Needed: 800 columns a year, each 626 mm tall, to stand on a robot's deck, carry a neck with a screen, hold one end of a goods carrier and hide the cables. From the centre of the foot, deck and neck both bolt on with M6 at x ±34, y -8 and +11. The carrier has two hooks of 3 mm sheet centred at x ±58, whose ends are 22 mm high and drop 7 mm behind the rear wall; they rest 56 mm above the foot, press down with 110 N each, and have a 2.8 mm gap for the wall. Other carriers should hook on higher, in steps of 50 mm or less. A blow on the emergency stop brings 105 N m to the foot. Two cable bundles of up to 14 mm run inside and must stay reachable, and the front takes two 19 mm buttons and a 20 mm charging socket.

The section is the same from foot to neck, and it needs hollow posts, a duct and screw threads at both ends. An extrusion gives all of that in one piece, where welded tubes would need a jig and plates.

Two posts of 30 x 50 mm with 2.5 mm walls stand at the sides, 146 mm over all. With the slots taken out they see 105 N m / 8,900 mm³ = 12 MPa. The 2.5 mm wall also fits the hooks' gap.

Between the posts the duct is closed at the front, where buttons and socket sit. At the rear it is open, with two ledges for a screwed cover, so cables are laid in and not threaded through. Four ports run the full length at the bolt positions and are tapped M6, 22 mm deep, at each end.

Each post has twelve slots of 5 x 25 mm at 45 mm pitch. The length lets a hook lift out; the width gives 1 mm beside it. One milling set-up cuts slots and holes.

The part in CadQuery (millimetres):

```python
"""Mast. One extrusion: two slotted posts, and between them a cable duct with four screw ports.

z is up and the front faces +y; the centre of the foot lies at (0, 265, 255).
"""

import math
import cadquery as cq

SIDES = (-1, 1)
FAR = 400
DECK_Z, DECK_T = 250, 5
DECK_TOP = DECK_Z + DECK_T
SOCKET_D = 20  # barrel of the charging socket
MAST_WAY = 27  # half of the opening behind the mast's cover
MAST_W, MAST_POST, MAST_Y, MAST_D, MAST_TOP, MAST_WALL = 146, 30, 240, 50, 881, 2.5
MAST_MID, POST_X, POST_IN = MAST_Y + MAST_D / 2, (MAST_W - MAST_POST) / 2, MAST_W / 2 - MAST_POST
MAST_PORTS = [(s * 34, y) for s in SIDES for y in (257, 276)]
SLOT_W, SLOT_L, SLOT_PITCH, SLOT_TOP, SLOTS = 5, 25, 45, 831, 12
COVER_T = 1.5
COVER_SCREW_X = 32
COVER_SCREW_Z = [SLOT_TOP - 176 * k for k in range(3)]
BUTTON_Z, RELEASE_Z, CHARGE_Z = 760, 700, 420


def contour(plane, corners):
    """A closed outline on a workplane, through corners (u, v) or (u, v, radius)."""
    points, stops = [cq.Vector(*c[:2]) for c in corners], []
    for k, p in enumerate(points):
        radius = corners[k][2] if len(corners[k]) > 2 else 0
        if not radius:
            stops.append((p,))
            continue
        a = (points[k - 1] - p).normalized()
        b = (points[(k + 1) % len(points)] - p).normalized()
        half = a.getAngle(b) / 2
        reach = radius / math.tan(half)
        middle = p + (a + b).normalized() * (radius / math.sin(half) - radius)
        stops.append((p + a * reach, middle, p + b * reach))
    path = plane.moveTo(stops[0][0].x, stops[0][0].y)
    for k, stop in enumerate(stops):
        if k:
            path = path.lineTo(stop[0].x, stop[0].y)
        if len(stop) > 1:
            path = path.threePointArc((stop[1].x, stop[1].y), (stop[2].x, stop[2].y))
    return path.close()


def both_sides(half):
    """The corners of a symmetric outline, from those of its right half."""
    return [*half, *[(-c[0], *c[1:]) for c in reversed(half) if c[0]]]


def level(z):
    return cq.Workplane("XY", origin=(0, 0, z))


def upright(y):
    """The workplane (x, z) at y; its normal is -y."""
    return cq.Workplane("XZ", origin=(0, y, 0))


LEDGE_Y = MAST_Y + COVER_T
MAST_OUTSIDE = both_sides([(MAST_W / 2, MAST_Y + MAST_D, 3), (MAST_W / 2, MAST_Y, 3), (POST_IN, MAST_Y), (POST_IN, LEDGE_Y), (MAST_WAY, LEDGE_Y), (MAST_WAY, LEDGE_Y + 4), (POST_IN, LEDGE_Y + 4, 1),
                           *[c for x, y in MAST_PORTS[2:] for c in ((POST_IN, y - 2, 1), (x + 5.5, y - 2), (x + 3, y - 5.5, 2), (x - 5.5, y - 5.5, 4.5), (x - 5.5, y + 5.5, 4.5), (x + 3, y + 5.5, 2), (x + 5.5, y + 2), (POST_IN, y + 2, 1))],
                           (POST_IN, MAST_Y + MAST_D - MAST_WALL, 1)])
MAST_CELLS = [(s * POST_X, MAST_MID) for s in SIDES]
MAST_SLOTS = [(s * POST_X, SLOT_TOP - SLOT_L / 2 - k * SLOT_PITCH) for s in SIDES for k in range(SLOTS)]
COVER_SCREWS = [(s * COVER_SCREW_X, z) for z in COVER_SCREW_Z for s in SIDES]
PORT_CORE, PORT_THREAD = 5, 22
PANEL_HOLES = [((BUTTON_Z, RELEASE_Z), 19.2), ((CHARGE_Z,), SOCKET_D + 0.2)]
SLOT_R = 2

MAST_H = MAST_TOP - DECK_TOP

cells = (
    level(DECK_TOP)
    .pushPoints(MAST_CELLS)
    .rect(MAST_POST - 2 * MAST_WALL, MAST_D - 2 * MAST_WALL)
    .extrude(MAST_H)
    .edges("|Z")
    .fillet(1)
)
slots = (
    upright(MAST_Y)
    .pushPoints(MAST_SLOTS)
    .rect(SLOT_W, SLOT_L)
    .extrude(-MAST_WALL)
    .edges("|Y")
    .fillet(SLOT_R)
)

mast = (
    contour(level(DECK_TOP), MAST_OUTSIDE)
    .extrude(MAST_H)
    .cut(cells)
    .cut(level(DECK_TOP).pushPoints(MAST_PORTS).circle(PORT_CORE / 2).extrude(MAST_H))
    .cut(level(DECK_TOP).pushPoints(MAST_PORTS).circle(6 / 2).extrude(PORT_THREAD))
    .cut(level(MAST_TOP).pushPoints(MAST_PORTS).circle(6 / 2).extrude(-PORT_THREAD))
    .cut(slots)
    .cut(upright(LEDGE_Y).pushPoints(COVER_SCREWS).circle(3 / 2).extrude(-4))
)
for heights, d in PANEL_HOLES:
    mast = mast.cut(upright(MAST_MID).pushPoints([(0, z) for z in heights]).circle(d / 2).extrude(MAST_MID - FAR))

result = mast
```
